A ground steel rod, 29.92 mm in diameter, slides at up to 200 mm/s through the aluminium nose of an electric actuator, and two plain guide rings lying end to end must centre it there. They sit in a 34 mm bore: measured from the lip that ends this bore, which leaves a 31 mm opening, the steel case of the rod wiper closes it at 28 mm. The machine guides the load, so the rings see only the rod's own weight and slight misalignment, in grease and indoors at changing temperature; 800 rings a year are needed.

Light load, grease and a hard ground rod suit acetal, which slides well and turns quickly from rod stock. The outside is 34.1 mm, so the ring presses into its 34 mm bore with 0.1 mm of interference, and the lip and the wiper's case keep it in; both outer edges are broken by 0.5 mm to start it.

The press and later warmth close the bore, so it is turned to 30.15 mm. Once 0.15 mm is lost, about 0.08 mm of play remains on the rod.

Each ring is 13.5 mm long. Two make 27 mm in a 28 mm space, and the last millimetre lets the plastic grow without pushing the wiper out. Both rings are the same, so they cannot be mixed up.

The part in CadQuery (millimetres):

```python
"""Nose sleeve A."""

import math
import cadquery as cq

EDGE = 0.5  # broken edges and lead-ins
SPIGOT = 3  # length of the pilots that centre head and bearing housing on the body
PLASTIC_PRESS = 0.1  # on the diameter of the nose sleeves
SLEEVE_CLOSING = 0.15  # on the nose sleeves' bore, for what the press and warmth take from it
SLEEVE_LIP, SLEEVE_ROOM = 2, 1  # the nose sleeves lie between a lip and the wiper's case, with room to grow

# front head
head_l = 34
wiper_w = 4
wiper_sunk = 1.5  # below the head's face, so that its lip stays on the ground tube when the bumper is fully squeezed
sleeve_d = 34
# thrust tube and rod end
tube_d = 30
cushion_seat = (35, 1.5)  # recess in the head for the O-ring that ends the travel: diameter, depth

sleeve_floor = head_l + SPIGOT - cushion_seat[1] - SLEEVE_LIP
wiper_floor = wiper_sunk + wiper_w
sleeve_l = math.floor(sleeve_floor - wiper_floor - SLEEVE_ROOM) / 2

result = (
    cq.Workplane("XY")
    .circle((sleeve_d + PLASTIC_PRESS) / 2)
    .extrude(-sleeve_l)
    .edges("%CIRCLE")
    .chamfer(EDGE)
    .faces(">Z")
    .workplane()
    .hole(tube_d + SLEEVE_CLOSING)
)
```
